Design the disc that guides a plain carriage wheel on its rail; one goes on each face of the wheel. The wheel is 800 mm in diameter and 130 mm wide, and runs on a rail head 120 mm wide whose top edges are rounded by 8 mm. In the wheel's 165 mm bore sit two sealed bearings, flush with its faces, which the disc must also keep in. A fixed sleeve of 119 mm outside diameter passes through the middle while the wheel turns. Allow for a side force of 37 kN at the rim, a tenth of the largest wheel load, pushing the disc away from the wheel. Hot scale lies on the rail. The everyday lathe swings 300 mm. The yearly need is 24.

The disc is 840 mm across, so it reaches 20 mm below the rail's top. Past the 8 mm rounding, 12 mm of it bears on the upright side of the head. The wheel's width leaves 5 mm of play on each side.

At this diameter a flat disc cut from plate avoids heavy turning. C45 resists rubbing on the rail better than mild steel. The thickness is 25 mm: 37 kN acts 240 mm outside the bolts, and spread over about 480 mm of plate it gives roughly 180 MPa.

Six 22 mm holes on a 340 mm circle take M20 bolts, well outside the bearing bore. The 123 mm centre hole clears the fixed sleeve by 2 mm all round. It still covers most of the bearings' faces, so it holds them in and shields their seals from scale.

The model, in OpenSCAD:

```openscad
// Rear wheel flange.

$fn = 96;

rear_wheel_d = 800;
flange_h = 20;
flange_t = 25;
sleeve_d = 119;

// Wheel bolts: a bolt circle
bolt_pcd = 340;
bolt_count = 6;
bolt_clear = 22;  // M20

eps = 0.1;

// The points of a bolt circle; they straddle the x axis.
module spots(pcd, count) {
    for (k = [0 : count - 1])
        rotate([0, 0, (k + 0.5) * 360 / count])
            translate([pcd / 2, 0, 0])
                children();
}

// Hole right through the flange.
module through(d) {
    translate([0, 0, -eps])
        cylinder(d = d, h = flange_t + 2 * eps);
}

difference() {
    cylinder(r = rear_wheel_d / 2 + flange_h, h = flange_t, $fn = 360);
    through(sleeve_d + 4, $fn = 180);
    spots(bolt_pcd, bolt_count)
        through(bolt_clear);
}
```
